When our 240 V, 200 A switch opens, each pole draws an arc between a fixed contact and the tips of its blades. Please design the plate that splits and cools this arc. Four identical ones are stacked over each contact.

Measure from the blades' pivot. The blade pair is 9 mm wide and swings from level to 45° upward, its tips sweeping a radius of 80.5 mm. The plates lie level, 22, 30, 38 and 46 mm above the pivot, and the blades must pass them without touching.

Two laminate cheeks, 1.5 mm thick with inner faces 20 mm apart, carry the plates. For each plate, both cheeks have a round-ended slot 13.2 x 1.7 mm, centred 90 mm out from the pivot. The cheeks reach from 50 to 102 mm out. Plates and cheeks must form one unit that can be handled before assembly.

There are three poles and 1,200 switches a year, so 14,400 plates.

The arc must be drawn into the plate while the blades pass through it. Steel does this because it is magnetic: the arc's own field pulls it toward the closed end of a notch. I use 1.5 mm DC01, nickel plated against rust.

- **Notch:** 12 mm wide, which leaves 1.5 mm on each side of the blades. It ends 81 mm from the pivot. At the lowest plate the tips reach 77.7 mm, so they clear it by 3.3 mm.
- **Legs:** 4 mm wide, starting 60 mm out. Even at the top plate, where the tips reach only 66.6 mm, the blades still pass between them.
- **Body:** 20 mm wide to fill the space between the cheeks, with 19 mm of solid metal behind the notch to take up heat.
- **Tabs:** 12 mm wide, to enter the slots. Behind the cheeks they are spread to 14 mm, more than the slot's 13.2, so the stack holds together without screws.

At 14,400 a year a small blanking die pays, and one stroke cuts the whole outline.

The model, in FreeCAD:

```python
"""Arc plate. Its tabs pass through the cheeks and are spread behind them.

The origin is midway between the tabs, at half thickness, 90 mm out from the blades' pivot; +Y points away from the pivot.
Drawn with the tabs spread; blank = True gives the outline for the die, with straight tabs 12 mm wide.
"""

import FreeCAD as App
import Part
from FreeCAD import Vector

BLADE_L = 80
ARC_W = 20
ARC_T = 1.5
ARC_TAB = 12
ARC_TAB_Y = 90
CHEEK_T = 1.5
blank = False

width = ARC_TAB if blank else ARC_TAB + 2
head = CHEEK_T * (ARC_TAB + 2) / width
tab_x = ARC_W / 2 + CHEEK_T

plate = Part.makeBox(ARC_W, 40, ARC_T, Vector(-ARC_W / 2, -30, -ARC_T / 2))
slot = Part.makeBox(12, 30, ARC_T, Vector(-6, BLADE_L + 1 - ARC_TAB_Y - 30, -ARC_T / 2))
plate = plate.cut(slot)
plate = plate.makeFillet(1.5, [e for e in plate.Edges if e.BoundBox.ZLength > ARC_T / 2])

tabs = Part.makeBox(2 * tab_x, ARC_TAB, ARC_T, Vector(-tab_x, -ARC_TAB / 2, -ARC_T / 2))
heads = [
    Part.makeBox(head, width, ARC_T, Vector(x, -width / 2, -ARC_T / 2))
    for x in (-tab_x - head, tab_x)
]
plate = plate.multiFuse([tabs] + heads).removeSplitter()

result = plate
Part.show(result)
```
